The output member of a planetary reducer turns a robot joint with up to 14 N m, while 180 N pulls sideways at the key and 120 N acts along the axis; 10,000 are made a year. Outwards from the mounting face, an 8 mm hub with a 3 x 3 x 14 key centred at 13 mm and an M3 end screw needs a shaft to 22 mm, and a 0.3 mm shim and a 10 mm circlip hold the bearings. Inwards, two 10 mm bearings have inner rings 13.8 mm across at 0 to 6 and 7 to 13 mm, the rear outer ring ends at 13.1 mm, and three 6 x 13 rollers on an 11.25 mm radius carry planets 18.55 to 26.55 mm from the face on 0.3 mm washers with 0.15 mm of play, inside a gear of 35.2 mm bore, while a sun gear 10 mm across, with its nose tapered to 7 mm, reaches in to 14.5 mm.

A 34 mm plate on a 10 mm shaft would turn most of a bar into chips, so I forge both as one piece in 42CrMo4, toughen it and then machine it. No joint between plate and shaft then has to pass the 14 N m. The 8 mm end sees 14,000 / 100 = 140 MPa in torsion before the keyway's effect.

The plate is 4.8 mm thick, to hold the overhung rollers. Its holes are 5.975 mm, a press fit of 0.025 mm, and are reamed last, true to the journal. A 13 mm boss 0.3 mm high touches only the bearing's inner ring and keeps the plate 0.2 mm off the outer one. An 11 mm pocket with a conical floor gives the sun's nose room.

The journal is ground to 10.005 mm for a light press in the bearings, with a 0.2 mm root fillet that clears their edges. The centres for that grinding sit in the 3 mm centre hole in the pocket and the 4 mm mouth of the M3 hole. Both are 60° cones, like the centres: in 90° cones a centre would stand on its tip in the first and bear on the thread's edge in the second. The tip comes 1.5 / tan 30° = 2.6 mm below the first one's mouth, so a 1 mm pilot hole reaches 3 mm below it.

The model, in CadQuery:

```python
"""Output shaft. Shaft and carrier. Origin in the plane of the mounting face; Z is the axis and points inwards, to the planets; the keyway opens to +X."""

from math import radians, tan
import cadquery as cq

EDGE = 0.3  # broken edges
M3 = (3.0, 0.5)
DRILL_POINT = 118.0
BEARING_BORE = 10.0
BEARING_W = 6.0
SPACER_T = 1.0  # between the inner rings; chosen from 0.9 to 1.1 in steps of 0.02 for a light preload, the middle one taken here
INNER_BEARING_AT = BEARING_W + SPACER_T
SHIM_T = 0.3  # chosen from 0.2 to 0.7 to fill the gap behind the circlip within 0.02; this one places the groove
CLIP_T = 1.0
CLIP_GROOVE_D = 9.6
CLIP_GROOVE_W = 1.1
CLIP_AT = -SHIM_T - CLIP_T
SHAFT_D = 8.0
SHAFT_OUT = 22.0
SHAFT_TIP_R = 0.6
SHOULDER_OUT = 2.5
SHOULDER_FILLET = 0.4
SHOULDER_EDGE_R = 0.4
JOURNAL_D = BEARING_BORE + 0.005  # k5
JOURNAL_FILLET = 0.2  # clears the inner ring's edge
END_MOUTH_D = 4.0
END_TAP_DEPTH = 8.0
END_DRILL_DEPTH = 10.0
KEY_W = 3.0
KEYWAY_W = KEY_W - 0.02  # P9
KEYWAY_L = 15.0
KEYWAY_DEPTH = 1.8
KEYWAY_INSET = 1.5
KEY_AT = -SHAFT_OUT + KEYWAY_INSET + KEYWAY_L / 2
KEYWAY_FLOOR = SHAFT_D / 2 - KEYWAY_DEPTH
MODULE = 0.5
SUN_TEETH = 18
PLANET_TEETH = 27
PLANET_COUNT = 3
ORBIT_R = MODULE * (SUN_TEETH + PLANET_TEETH) / 2
CARRIER_AT = INNER_BEARING_AT + BEARING_W
CARRIER_D = 34.0
CARRIER_T = 4.8
CARRIER_BOSS_D = 13.0
CARRIER_BOSS_L = 0.3
CARRIER_END_AT = CARRIER_AT + CARRIER_BOSS_L + CARRIER_T
POCKET_D = 11.0  # drilled room for the sun's nose
POCKET_DEPTH = 2.7
CENTRE_D = 3.0  # centre hole for grinding
CENTRE_ANGLE = 60.0  # fits the grinder's centres, here and in the mouth of the end hole
CENTRE_PILOT_D = 1.0
CENTRE_PILOT_DEPTH = 3.0  # from the centre hole's mouth; keeps the centre's tip free
CENTRE_AT = CARRIER_END_AT - POCKET_DEPTH - (POCKET_D - CENTRE_D) / 2 / tan(radians(DRILL_POINT / 2))
PIN_D = 6.0
PIN_HOLE_D = PIN_D - 0.025  # grips with 320 MPa; the pin pries with 115 at rated torque and 230 at peak
PIN_AT = CARRIER_AT + CARRIER_BOSS_L


def rim(part, d, z):
    """The circular edge of diameter d about Z, at height z."""
    return part.edges("%CIRCLE").filter(
        lambda e: abs(2 * e.radius() - d) < 1e-3 and (e.Center() - cq.Vector(0, 0, z)).Length < 1e-3)


def tapped_hole(thread, tap_depth, drill_depth, mouth_d):
    """A blind tapped hole, from z = 0 into +Z, with its tap drill and a countersink that takes a grinder's centre."""
    d, pitch = thread
    core_r = (d - pitch) / 2
    point = core_r / tan(radians(DRILL_POINT / 2))
    return (
        cq.Workplane("XZ")
        .polyline([(0, drill_depth + point), (0, 0), (mouth_d / 2, 0),
                   (d / 2, (mouth_d - d) / 2 / tan(radians(CENTRE_ANGLE / 2))),
                   (d / 2, tap_depth), (core_r, tap_depth), (core_r, drill_depth)])
        .close()
        .revolve(360, (0, 0, 0), (0, 1, 0))
    )


end_hole = tapped_hole(M3, END_TAP_DEPTH, END_DRILL_DEPTH, END_MOUTH_D)
shaft = (
    cq.Workplane("XZ")
    .polyline([
        (0, -SHAFT_OUT), (SHAFT_D / 2, -SHAFT_OUT), (SHAFT_D / 2, -SHOULDER_OUT), (JOURNAL_D / 2, -SHOULDER_OUT),
        (JOURNAL_D / 2, CLIP_AT), (CLIP_GROOVE_D / 2, CLIP_AT),
        (CLIP_GROOVE_D / 2, CLIP_AT + CLIP_GROOVE_W), (JOURNAL_D / 2, CLIP_AT + CLIP_GROOVE_W),
        (JOURNAL_D / 2, CARRIER_AT), (CARRIER_BOSS_D / 2, CARRIER_AT), (CARRIER_BOSS_D / 2, PIN_AT),
        (CARRIER_D / 2, PIN_AT), (CARRIER_D / 2, CARRIER_END_AT), (POCKET_D / 2, CARRIER_END_AT),
        (POCKET_D / 2, CARRIER_END_AT - POCKET_DEPTH), (CENTRE_D / 2, CENTRE_AT),
        (CENTRE_PILOT_D / 2, CENTRE_AT - (CENTRE_D - CENTRE_PILOT_D) / 2 / tan(radians(CENTRE_ANGLE / 2))),
        (CENTRE_PILOT_D / 2, CENTRE_AT - CENTRE_PILOT_DEPTH),
        (0, CENTRE_AT - CENTRE_PILOT_DEPTH - CENTRE_PILOT_D / 2 / tan(radians(DRILL_POINT / 2))),
    ])
    .close()
    .revolve(360, (0, 0, 0), (0, 1, 0))
)
shaft = rim(shaft, SHAFT_D, -SHAFT_OUT).fillet(SHAFT_TIP_R)
shaft = rim(shaft, SHAFT_D, -SHOULDER_OUT).fillet(SHOULDER_FILLET)
shaft = rim(shaft, JOURNAL_D, -SHOULDER_OUT).fillet(SHOULDER_EDGE_R)
shaft = rim(shaft, JOURNAL_D, CARRIER_AT).fillet(JOURNAL_FILLET)
shaft = (
    rim(shaft, CARRIER_D, PIN_AT)
    .add(rim(shaft, CARRIER_D, CARRIER_END_AT))
    .add(rim(shaft, POCKET_D, CARRIER_END_AT))
    .chamfer(EDGE)
)
shaft = shaft.cut(end_hole.translate((0, 0, -SHAFT_OUT)))

keyway = (
    cq.Workplane("YZ", origin=(KEYWAY_FLOOR, 0, KEY_AT))
    .slot2D(KEYWAY_L, KEYWAY_W, 90)
    .extrude(SHAFT_D / 2)
)
shaft = shaft.cut(keyway)

shaft = (
    shaft.copyWorkplane(cq.Workplane("XY", origin=(0, 0, CARRIER_END_AT)))
    .polarArray(ORBIT_R, 0, 360, PLANET_COUNT)
    .cskHole(PIN_HOLE_D, PIN_HOLE_D + 2 * EDGE, 90, depth=CARRIER_END_AT - CARRIER_AT)
)

result = shaft
```
